- Job: close the rear of a machine's electrical cabinet and carry its mains inlet, fan and air regulator. x is from the centre, z from the floor.
- Frame: posts begin at x = ±485. Two rails between them have nut slots at z = 132.5 and 737.5.
- Fan: 80 mm, screws on a 71.5 mm square, centred at (-390, 560). Fingers stay out.
- Mains inlet: body 27.4 x 47.4 mm, screws 40 apart, at (-390, 230).
- Air regulator: two M4 threads 30 apart at (420, 420). Its hoses enter beside it through a 30 mm grommet at (350, 400).
- Service: the electrics behind stand on a tray at z = 114, within x = ±420, up to z = 222 and up to 600 mm in from the panel. They must be reachable while inlet, fan and air stay connected. The lid there is opened often and held by M4 screws.
- An earth wire joins at (-400, 330).
- 120 a year, indoors.

The service need decides the shape. If the whole panel came off, it would take inlet, fan and hoses with it. So it stays put as a frame round a 560 x 500 mm window, and the connected units sit in the strips beside it. The tray lies 71 mm below the window's lower edge, and its outermost electrics 140 mm beyond each side; at 600 mm in, the farthest point is √(600² + 140² + 71²) ≈ 620 mm from the window's corner. The window lets in an arm and shoulder, and a small adult's arm is about 650 mm long to the fingertips, so it reaches them.

It is flat 1.5 mm 5052, 1,040 x 630 mm, laser-cut in one pass and powder coated. It laps each post by 35 mm. Six M5 screws in 6.6 mm holes fix it to the rails at x = -400, 0 and 400.

The fan's grille is cut into the same sheet: nine slots 5 mm high with 3 mm webs, which keep fingers out and leave about 2,900 mm² open. No separate guard is needed.

Six 5.4 mm holes, 10 mm outside the window, take clinch nuts for the lid, since threads cut in 1.5 mm aluminium would soon strip. These holes are plugged while the panel is coated, since powder in them would keep the nuts from seating. A 4 mm hole takes the earth stud. The hole and a 12 mm spot round it on the inner face are masked from the powder, since a lug that sits on paint may leave the panel unearthed.

CAD program (CadQuery, mm):

```python
"""Back panel. Closes the cabinet; x and y are the machine's x and z"""

import math
import cadquery as cq

CLEAR = {3: 3.4, 4: 4.5, 5: 5.5, 6: 6.6, 8: 9.0}
CLINCH_HOLE = 5.4
STUD_HOLE = 4
PANEL = 1.5
RAIL = 45
CASTER_HEIGHT = 100
FOOT_THICK = 10
DECK_TOP = 770
DECK_THICK = 10
MID = RAIL / 2
FOOT_TOP = CASTER_HEIGHT + FOOT_THICK
DECK_UNDER = DECK_TOP - DECK_THICK
LOW_Z = FOOT_TOP + MID
HIGH_Z = DECK_UNDER - MID
BACK_WIDE, BACK_Z = 1040, (120, 750)
BACK_SCREWS = [(x, z) for x in (-400, 0, 400) for z in (LOW_Z, HIGH_Z)]
FAN, FAN_HOLES, INLET, INLET_HOLES, AIR_SET, AIR_SET_HOLES = (-390, 560), 71.5, (-390, 230), 40, (420, 420), 30  # 80 mm fan, IEC 60320 C14
INLET_WINDOW, AIR_ENTRY = (28, 48), (350, 400)
HATCH, HATCH_Z, HATCH_LAP = (560, 500), 435, 20
HATCH_SCREWS = [(k * (HATCH[0] + HATCH_LAP) / 2, HATCH_Z + rise) for k in (-1, 1) for rise in (-240, 0, 240)]
BACK_EARTH = (-400, 330)


def square(side, x=0, y=0):
    return [(x + i * side / 2, y + j * side / 2) for i in (-1, 1) for j in (-1, 1)]


def about(size, middle=0):
    return middle - size / 2, middle + size / 2


def rounded(wide, high, radius, x, y):
    """A plate of the panel's thickness with rounded corners, centred on x, y."""
    return (
        cq.Workplane("XY", origin=(x, y, 0))
        .box(wide, high, PANEL, centered=(True, True, False))
        .edges("|Z")
        .fillet(radius)
    )


piece = (
    rounded(BACK_WIDE, BACK_Z[1] - BACK_Z[0], 5, 0, sum(BACK_Z) / 2)
    .cut(rounded(*HATCH, 10, 0, HATCH_Z))
    .cut(rounded(*INLET_WINDOW, 2, *INLET))
    .faces(">Z")
    .workplane(origin=(0, 0, PANEL))
)
for rise in range(-32, 33, 8):
    piece = (
        piece.moveTo(FAN[0], FAN[1] + rise)
        .slot2D(round(2 * math.sqrt(39**2 - rise**2)), 5)
        .cutBlind(-PANEL)
    )

result = (
    piece.pushPoints(BACK_SCREWS)
    .hole(CLEAR[6])
    .pushPoints(square(FAN_HOLES, *FAN) + [(x, AIR_SET[1]) for x in about(AIR_SET_HOLES, AIR_SET[0])])
    .hole(CLEAR[4])
    .pushPoints([(x, INLET[1]) for x in about(INLET_HOLES, INLET[0])])
    .hole(CLEAR[3])
    .pushPoints(HATCH_SCREWS)
    .hole(CLINCH_HOLE)
    .pushPoints([BACK_EARTH])
    .hole(STUD_HOLE)
    .pushPoints([AIR_ENTRY])
    .hole(30)
)
```
